- Each post anchors one end of a small tension spring under the end plate of a fused switch. One spring returns the door latch, the other an interlock plate.
- Datum: the inner face of the end plate, which is 2.28 mm thick. The post stands square to it.
- Spring hooks: 0.7 mm wire, about 5.6 mm inside. They pull sideways, 6.7 and 6.8 mm from the face; one spring slants by 6°.
- Greatest pull: 0.47 N/mm × 20 mm = 9.4 N.
- Room inside: an arm on the handle's pivot passes 11 mm from the face, and the edge of a sliding plate runs 5 mm from the post's axis.
- Room outside: a plate turns 2.25 mm above the end plate's outer face.
- The hook must stay on through 10,000 operations, indoors.
- Two per switch, so 4,000 a year.

A hook under a light, changing pull can creep off a plain pin, so the post needs a groove. Mine is 4 mm across in a 5 mm stem and runs from 6 to 7.7 mm above the plate. That width takes the 0.7 mm wire at both heights, and also the slanted spring. The hook slips over the 5 mm tip.

Strength decides little: 9.4 N at 6.85 mm bends the 5 mm shank with 9.4 × 6.85 / 12.3 = 5 MPa.

At 4,000 a year I cold head the post from C10C, roll its groove and zinc plate it. The steel stays soft enough to upset the shank in the end plate. The upset head is 7.5 mm wide and 1 mm high, so the plate turning outside clears it by 1.25 mm. A 7 mm foot forms the shoulder on the inner face and leaves 1.5 mm to the sliding plate. The post ends at 9.5 mm, 1.5 mm short of the arm.

The model, in OpenSCAD:

```openscad
// Spring post.

$fn = 96;

PLATE = 2.28;
SHANK = 5;
UPSET_D = 7.5;
UPSET_H = 1;
RUNNER_D = 7;
RUNNER_H = 2.5;
POST_D = 5;
POST_LENGTH = 9.5;
POST_GROOVE = [4, 6, 7.7];  // the groove: diameter, from, to

upset = true;

// A solid of revolution about z from [diameter, z] pairs.
module turned(profile) {
    rotate_extrude()
        polygon([for (p = profile) [p[0] / 2, p[1]]]);
}

// Profile of a shank through PLATE below z = 0: upset, or still straight with the same volume.
function rivet_end(upset) =
    let (end = -PLATE - UPSET_H * pow(UPSET_D / SHANK, 2))
    upset
        ? [[0, -PLATE - UPSET_H], [UPSET_D, -PLATE - UPSET_H], [UPSET_D, -PLATE], [SHANK, -PLATE], [SHANK, 0]]
        : [[0, end], [SHANK, end], [SHANK, 0]];

function spring_post_profile(upset = true, grooved = true) =
    let (
        d = POST_GROOVE[0],
        start = POST_GROOVE[1],
        end = POST_GROOVE[2],
        groove = grooved ? [[POST_D, start], [d, start], [d, end], [POST_D, end]] : []
    )
    concat(
        rivet_end(upset),
        [[RUNNER_D, 0], [RUNNER_D, RUNNER_H], [POST_D, RUNNER_H]],
        groove,
        [[POST_D, POST_LENGTH], [0, POST_LENGTH]]
    );

turned(spring_post_profile(upset));
```
